Design the lid over a satellite's reaction wheel. The datum is the base's top face, on the wheel's axis. The flywheel is 280 mm across; its rim reaches 58 mm up and its shaft 78 mm; other equipment starts 138 mm up. An O-ring lies in the base between 149.5 and 153 mm radius, sixteen M4 threads stand on a 160 mm radius from 11.25° on, and the base ends at 166 mm radius at its flat. The wheel is closed in a vacuum chamber, so on the ground the lid bears 1 bar from outside. Three are needed a year.

Air pressure shapes this part. A flat top of 143 mm radius and 2.5 mm thickness would see 0.75 × 0.1 × 143² / 2.5² = 245 MPa at its edge, more than the sheet's yield. Dished to a 350 mm radius, the same sheet carries 0.1 × 350 / (2 × 2.5) = 7 MPa in the crown.

A round, dished cup with a flange is what spinning makes well, and three a year would not pay for press tools. Aluminium 5052 forms without cracking and is light.

Inside, the wall stands at 143 mm radius, 3 mm clear of the flywheel, and the crown is 100 mm high, 22 mm above the shaft. A small bend lets the flange lie flat from 148.5 mm outward, just inside the O-ring. Sixteen 4.5 mm holes take the screws. Black anodising helps it to radiate heat.

CAD program (CadQuery, mm):

```python
"""Wheel cover."""

import math
import cadquery as cq

CLEARANCE = {3: 3.4, 4: 4.5, 5: 5.5, 6: 6.6, 8: 9, 12: 12.5}


def circle(radius, count, start=0):
    turns = [math.radians(start + 360 * k / count) for k in range(count)]
    return [(radius * math.cos(t), radius * math.sin(t)) for t in turns]


COVER_SCREWS = circle(160, 16, 11.25)
# dished, to hold 1 bar against vacuum
RADIUS, HEIGHT, WALL, CROWN, CORNER, FLANGE, BEND = 143, 100, 2.5, 350, 20, 166, 3


def arc_points(centre, radius, first, sweep):
    """Start, middle and end of an arc."""
    turns = [math.radians(first + sweep * part) for part in (0, 0.5, 1)]
    return [(centre[0] + radius * math.cos(t), centre[1] + radius * math.sin(t)) for t in turns]


def cup_arcs(out=0):
    """Crown, knuckle and the bend to the flange, `out` from the inside, as start, middle and end."""
    dish, bend = math.asin((RADIUS - CORNER) / (CROWN - CORNER)), BEND + WALL
    knuckle, turn = (RADIUS - CORNER, HEIGHT - CROWN + (CROWN - CORNER) * math.cos(dish)), math.degrees(dish)
    return [arc_points((0, HEIGHT - CROWN), CROWN + out, 90, -turn),
            arc_points(knuckle, CORNER + out, 90 - turn, turn - 90),
            arc_points((RADIUS + bend, bend), bend - out, 180, 90)]


crown, knuckle, bend = cup_arcs()
outer_crown, outer_knuckle, outer_bend = cup_arcs(WALL)

shell = (
    cq.Workplane("XZ")
    .moveTo(0, HEIGHT)
    .threePointArc(crown[1], crown[2])
    .threePointArc(knuckle[1], knuckle[2])
    .lineTo(*bend[0])
    .threePointArc(bend[1], bend[2])
    .lineTo(FLANGE, 0)
    .lineTo(FLANGE, WALL)
    .lineTo(*outer_bend[2])
    .threePointArc(outer_bend[1], outer_bend[0])
    .lineTo(*outer_knuckle[2])
    .threePointArc(outer_knuckle[1], outer_knuckle[0])
    .threePointArc(outer_crown[1], (0, HEIGHT + WALL))
    .close()
    .revolve(360, (0, 0, 0), (0, 1, 0))
)

screw_holes = cq.Workplane("XY").pushPoints(COVER_SCREWS).circle(CLEARANCE[4] / 2).extrude(WALL)

result = shell.cut(screw_holes)
```
